This plate carries the photomask over the wafer in a hand-operated aligner, and swings up for loading. Datum: exposure axis and rail tops; y points rearward.

- Mask: 126.6 mm square, 2.3 thick, 92 g, held from above by vacuum at -0.08 MPa, lower face at z -0.8. Light must reach a 100 mm wafer.
- Two mask clips on M3 screws at x ±76, y 0.
- Rails: x ±89 to ±129, y ±115. Their ears, 234 apart from y 93 rearward, have 6 mm pivot holes at y 100, z 5. Inside the ears the rails are cut 12 deep from y 86.8 rearward, where the holder's tail swings down.
- Opens 120°, onto upright pads at x ±91 to ±111, y 90.8, z -9 to -1.
- A vacuum pocket in the left rail, x -119 to -95, y -68 to -11, draws it down. Its height on the right rail must be adjustable.
- Contact pushes up with 22 N.
- Pivots and front handles are 6 mm pins with M5 ends; the hose elbow is M5.
- 30 a year.

The holder has to be a flat, stiff frame with air passages inside, so I mill it from aluminium 6061-T6, 10 mm thick, and anodise it black.

- **Nest.** It is 127.3 mm square and 1.5 deep, so the mask stands 0.8 proud and the wafer can reach it. Drilled corners clear the mask's corners. The window is 102 mm.
- **Mask vacuum.** A groove 3 wide and 1 deep runs round the nest: about 1330 mm² x 0.08 MPa = 106 N, against 0.9 N of mask. A passage drilled from the rear edge feeds it, and an M5 set screw, sealed in, plugs the passage's mouth.
- **Rail vacuum.** The underside stays unbroken over the left rail's pocket.
- **Hinge.** The tail is 233.9 mm wide between the ears, 0.1 mm of end play. Each pin sits in a plain 6 mm bore ahead of its thread, which keeps bending off the thread.
- **Open stop.** Open, the plate leans 30° past upright, so two 30° lands under the tail meet the pads squarely.
- **Levelling.** An M4 hole at x 122, y 75 takes a screw that bears on the right rail.

The part in OpenSCAD (millimetres):

```openscad
// Mask holder.

$fn = 96;
eps = 0.01;

UP = [0, 0, 0];
DOWN = [180, 0, 0];
BACK = [-90, 0, 0];
RIGHT = [0, 90, 0];

FRAME_W = 258;
FRAME_D = 230;
HOLDER_T = 10;
WINDOW = 102;
NEST = 127.3;
NEST_DEPTH = 1.5;
MASK_GROOVE = 114;
MASK_PORT_Y = 85;
MASK_CLIP_X = 76;
MASK_PASSAGE_D = 2.5;
MASK_GALLERY_D = 4;
MASK_PASSAGE_Z = 4.5;
MASK_GROOVE_W = 3;
PIVOT_Y = 100;
EAR_T = 12;
HOLDER_NOTCH = 88.5;
HOLDER_OPEN = 120;
LAND_H = 3;
LAND_X = 80;
LAND_OUT = 2;
LAND_SLOPE = HOLDER_OPEN - 90;
LAND_APEX = [FRAME_D / 2 + LAND_OUT, LAND_H + LAND_OUT * tan(LAND_SLOPE)];
HANDLE_Y = -105;
// a 6 mm pin sits in a plain bore ahead of its M5 end, which keeps bending off the thread
SHANK_IN = 6;
SHANK_END = 16;
REST_SCREW = [122, 75, HOLDER_T]; // its tip bears on the right rail and sets the holder level

inner = FRAME_W / 2 - EAR_T - 0.05;

function both(v) = [-v, v];

// Holes into a face that looks along way.
module drill(d, depth, points, way = UP) {
    for (p = points)
        translate(p) rotate(way) translate([0, 0, -depth])
            cylinder(d = d, h = depth + eps);
}

module shank_seats(points, way) {
    drill(6, SHANK_IN, points, way);
    drill(5, SHANK_END + 4, points, way);
}

module panel(size, radius) {
    offset(r = radius) offset(delta = -radius) square(size, center = true);
}

module blank(edge = 0.5) {
    hull() {
        linear_extrude(HOLDER_T - edge) square([FRAME_W, FRAME_D], center = true);
        linear_extrude(HOLDER_T) square([FRAME_W - 2 * edge, FRAME_D - 2 * edge], center = true);
    }
}

module vacuum_groove() {
    translate([0, 0, -eps]) linear_extrude(NEST_DEPTH + 1 + eps) difference() {
        panel(MASK_GROOVE + MASK_GROOVE_W, 8);
        panel(MASK_GROOVE - MASK_GROOVE_W, 5);
    }
}

module notch(radius = 2.5) {
    translate([inner, HOLDER_NOTCH, -eps]) linear_extrude(HOLDER_T + 2 * eps)
        offset(r = radius) offset(delta = -radius)
            square([FRAME_W - inner, FRAME_D - HOLDER_NOTCH]);
}

// Sloped relief under the back edge, with a conical inner end.
module land() {
    h = LAND_APEX[1] + eps;
    hull() for (x = [LAND_X, FRAME_W / 2 + 1])
        translate([x, LAND_APEX[0], -eps])
            cylinder(r1 = h / tan(LAND_SLOPE), r2 = 0, h = h);
}

difference() {
    blank();

    translate([0, 0, -eps]) linear_extrude(HOLDER_T + 2 * eps) panel(WINDOW, 4);

    // mask nest
    translate([-NEST / 2, -NEST / 2, -eps]) cube([NEST, NEST, NEST_DEPTH + eps]);
    drill(5, NEST_DEPTH, [for (x = both(NEST / 2 - 1), y = both(NEST / 2 - 1)) [x, y, 0]], DOWN);

    vacuum_groove();
    drill(MASK_PASSAGE_D, 6, [[0, MASK_GROOVE / 2, 0]], DOWN);
    for (hole = [
        [5, 9],
        [MASK_GALLERY_D, FRAME_D / 2 - MASK_PORT_Y + 3],
        [MASK_PASSAGE_D, (FRAME_D - MASK_GROOVE) / 2 + 2]
    ])
        drill(hole[0], hole[1], [[0, FRAME_D / 2, MASK_PASSAGE_Z]], BACK);
    drill(5, 6.5, [[0, MASK_PORT_Y, HOLDER_T]]);
    drill(4, HOLDER_T + eps, [REST_SCREW]);
    drill(3, 7, [for (x = both(MASK_CLIP_X)) [x, 0, 0]], DOWN);

    for (side = [0, 1]) mirror([side, 0, 0]) {
        notch();
        shank_seats([[inner, PIVOT_Y, HOLDER_T / 2], [FRAME_W / 2, HANDLE_Y, HOLDER_T / 2]], RIGHT);
        land();
    }
}
```
